A pool robot runs on two rubber tracks. On each side, the open space between the two wheels must be closed, so that fingers stay out of the track's teeth.

Datum: midway between the axles, at their height; x lengthwise, y up, z outward from the ends of two chassis posts.

- Wheels turn at x = ±92.5, with a radius of 76.3 up to z = 18.5. Their covers have a radius of 74 and reach z = 24.
- The belt's inside runs at y = ±76.3, out to z = 20.5. Its teeth reach in to y = ±71.7, out to z = 16.
- Posts: 9.4 mm across, at x = 0, y = −21 and 45, each with a 4.8 mm hole open from inside the chassis.
- Stay inside z = 24.
- No working load beyond a hand's push; pool water and sun.
- 200,000 a year.

The plate has to fill a narrow waist between moving parts without touching them. ABS, injection moulded, suits a thin cover with no working load, and this shape needs no slides. It stays unpainted, so the sun will age it, which is accepted for a cover.

The 2.3 mm wall starts at z = 18.7, just outside the ends of the track's teeth. Two cut-outs of 77.8 mm radius leave 1.5 mm round the wheels. The plate is 147 mm high, which leaves 2.8 mm to the belt above and below.

Between the wheels only 29.4 mm of plate remain. Rims 10 mm deep along both cut-outs and three cross ribs stiffen it there. They stop at y = ±69, short of the teeth.

Two bosses reach back to the chassis posts. They are cored for 4.2 mm screws driven from inside, so no screw shows. Low on the outside, a panel is sunk by 1 mm and has slots 1.5 mm wide.

CAD program (build123d, mm):

```python
"""Side plate. Here z = 0 is the inner face of its wall, 18.7 outside the ends of the chassis posts; x and y are the brief's.
PLATE_X and PLATE_POST_X count from the robot's middle, AXLE_Z and PLATE_POSTS from the floor."""

from math import pi, radians, sqrt, tan
from build123d import *

DRAFT, FINE_DRAFT = 1, 0.6
PILOT = {2.9: 2.3, 3.5: 2.8, 4.2: 3.4}
BOSS = {2.9: 6.0, 3.5: 7.0, 4.2: 8.4}
WHEELBASE, AXLE_Z = 185, 83
AXLE_Y = WHEELBASE / 2
BELT = 4.4
TRACK_TEETH, WHEEL_TEETH = 63, 36  # inner teeth
TRACK_PITCH = 2 * WHEELBASE / (TRACK_TEETH - WHEEL_TEETH)  # along the middle of the belt, as fitted
WHEEL_R = WHEEL_TEETH * TRACK_PITCH / (2 * pi) - BELT / 2
PLATE_X, PLATE_WALL, PLATE_SLOT_PITCH = 189.7, 2.3, 10.5
PLATE_SIZE, PLATE_GAP, PLATE_LAND = (124, 147), 1.5, 2.5  # the gap to the wheels' lands, and the margin beside the sunk panel
PLATE_POSTS, PLATE_POST_X, PLATE_RIM = (62, 128), 171, 10  # heights, where post and boss meet, and the rims' depth


def slope(angle):
    return tan(radians(angle))


def rectangle(w, h, r, z, x=0, y=0):
    with BuildSketch(Plane.XY.offset(z)) as sketch:
        with Locations((x, y)):
            RectangleRounded(w, h, r) if r > 0 else Rectangle(w, h)
    return sketch.sketch


def between(*sections, ruled=True):
    return Solid.make_loft([s.faces()[0].outer_wire() for s in sections], ruled)


def pin(d, tip, root, x=0, y=0, draft=FINE_DRAFT):
    """A round boss or hole along z: d across at its tip, and wider toward its root."""
    plane, long = Plane((x, y, tip), (1, 0, 0), (0, 0, root - tip)), abs(root - tip)
    return Solid.make_cone(d / 2, d / 2 + long * slope(draft), long, plane) if draft else Solid.make_cylinder(d / 2, long, plane)


def pilot(size, floor, mouth, x=0, y=0):
    """The cored hole for a screw of that size, along z; it has its true size 5 from the mouth."""
    return pin(PILOT[size] - 2 * (abs(mouth - floor) - 5) * slope(FINE_DRAFT), floor, mouth, x, y)


def pad(w, h, tip, root, x=0, y=0, r=0, draft=DRAFT):
    """A rib, lug or pocket along z: w by h at its tip, and wider toward its root."""
    more = abs(root - tip) * slope(draft)
    return between(rectangle(w, h, r, tip, x, y), rectangle(w + 2 * more, h + 2 * more, r and r + more, root, x, y))


r = WHEEL_R + PLATE_GAP
with BuildPart() as rims:  # along both wheels, and three ribs between them
    with Locations((-AXLE_Y, 0), (AXLE_Y, 0)):
        add(pin(2 * r + 3, -PLATE_RIM, 0.5, draft=DRAFT) - pin(2 * r + 0.1, 1, -PLATE_RIM - 1, draft=DRAFT))
    add([pad(2 * AXLE_Y - 2 * sqrt((r + 0.8) ** 2 - y * y), 1.2, -PLATE_RIM, 0.5, 0, y) for y in (*(z - AXLE_Z for z in PLATE_POSTS), -67.5)])
    add(pad(103, 137.6, -PLATE_RIM - 1, 1), mode=Mode.INTERSECT)
with BuildPart() as plate:
    with BuildSketch():
        Rectangle(*PLATE_SIZE)
        with Locations((-AXLE_Y, 0), (AXLE_Y, 0)):
            Circle(r, mode=Mode.SUBTRACT)
    extrude(amount=PLATE_WALL)
    add(rims.part)
    with BuildSketch(Plane.XY.offset(PLATE_WALL)) as panel:  # the sunk, slotted panel
        with Locations((0, -60)):
            Circle(31)
        with Locations((0, -54)):
            Rectangle(120, 24)
        with Locations((-AXLE_Y, 0), (AXLE_Y, 0)):
            Circle(r + PLATE_LAND, mode=Mode.SUBTRACT)
        with Locations((0, -86)):
            Rectangle(140, 40, mode=Mode.SUBTRACT)
    extrude(amount=-1, mode=Mode.SUBTRACT)
    with BuildSketch(Plane.XY.offset(-1)):
        with GridLocations(PLATE_SLOT_PITCH, 0, 8, 1):
            Rectangle(1.5, 130)
        add(panel.sketch_local, mode=Mode.INTERSECT)
    extrude(amount=PLATE_WALL + 1, mode=Mode.SUBTRACT)
    for z in PLATE_POSTS:
        add(pin(BOSS[4.2] - 0.4, PLATE_POST_X - PLATE_X, 0.5, 0, z - AXLE_Z))
        add(pilot(4.2, 0.3, PLATE_POST_X - PLATE_X, 0, z - AXLE_Z), mode=Mode.SUBTRACT)

result = plate.part
```
